A noodle basket is a soft cup of woven stainless mesh under a welded rim. It needs support from outside at four even places round its wall and across its bottom; two of these pieces share that work, so we need 1,600 a year.

Datum: the basket's axis, at the height of the rim wire's centre. The rim is a hoop of 7 mm stainless wire with a mean radius of 79.5 mm. The mesh has an outer radius of 76.95 mm at the datum and narrows by 6° toward a flat bottom 122 mm down, with a corner radius of 52 mm.

The food weighs up to 2.8 kg and is shaken dry. The basket lives in boiling, salty water, enters a well 185 mm across, and must be easy to scrub.

304 is the usual steel for noodle baskets, and a single bent wire has no joints of its own to trap starch. Boiling salt water can still pit it, or crack it at bends and welds. So the basket is rinsed in fresh water after each shift, and scrapped at the first pit or crack, before any wire gets into the food. I choose 2.5 mm wire. If four legs carried the food's 27 N alone, each would bear 6.75 N about 39 mm inside its weld. That is 263 N mm, or up to 172 MPa in this wire; soft 304 yields near 205 MPa, so a hard shake could bend it. But the mesh hangs from the rim all round and carries the food in tension, with less than 0.1 N on each millimetre of rim; the wire only has to keep the mesh in shape.

Each piece makes two legs. It runs down the wall at the mesh's own 6° slope, turns under the bottom on a 53.25 mm radius so that it hugs the corner, and goes up again a quarter turn further round.

In the middle of the bottom it turns by 90° on a 10 mm radius, so it passes 4 mm beside the axis. Two ribs back to back then leave nearly 6 mm between them. They never cross, and both lie flat against the mesh.

The upper ends stop 3.35 mm below the datum, against the rim's underside, where they are welded. The legs stay inside the rim's outer edge.

The model, in CadQuery:

```python
"""Basket rib."""

import math
import cadquery as cq


def cos(degrees):
    return math.cos(math.radians(degrees))


RIB_D = 2.5
MESH_R = 76.95
MESH_DEPTH = 122
MESH_TAPER = 6
MESH_CORNER = 52
RIB_TOP = -3.35


def mesh_wall(z, off):
    """A point off the basket's sloping wall."""
    return MESH_R + z * math.tan(math.radians(MESH_TAPER)) + off / cos(MESH_TAPER), z


def rib_path():
    """Down the basket's outside, round a corner under it, and up again."""
    (r0, z0), (r1, z1) = mesh_wall(RIB_TOP, RIB_D / 2), mesh_wall(-MESH_DEPTH - RIB_D / 2, RIB_D / 2)
    bend = MESH_CORNER + RIB_D / 2
    return [
        (cq.Vector(r0, 0, z0), 0),
        (cq.Vector(r1, 0, z1), bend),
        (cq.Vector(0, 0, z1), 10),
        (cq.Vector(0, r1, z1), bend),
        (cq.Vector(0, r0, z0), 0),
    ]


path = rib_path()
d = RIB_D

middle = []
here = path[0][0]
for (before, _), (corner, r), (after, _) in zip(path, path[1:], path[2:]):
    a, b = (corner - before).normalized(), (after - corner).normalized()
    back = r * math.tan(a.getAngle(b) / 2)
    start, end = corner - a * back, corner + b * back
    middle.append(cq.Edge.makeLine(here, start))
    middle.append(cq.Edge.makeTangentArc(start, a, end))
    here = end
middle.append(cq.Edge.makeLine(here, path[-1][0]))

result = (
    cq.Workplane(cq.Plane(origin=path[0][0], normal=path[1][0] - path[0][0]))
    .circle(d / 2)
    .sweep(cq.Wire.assembleEdges(middle))
)
```
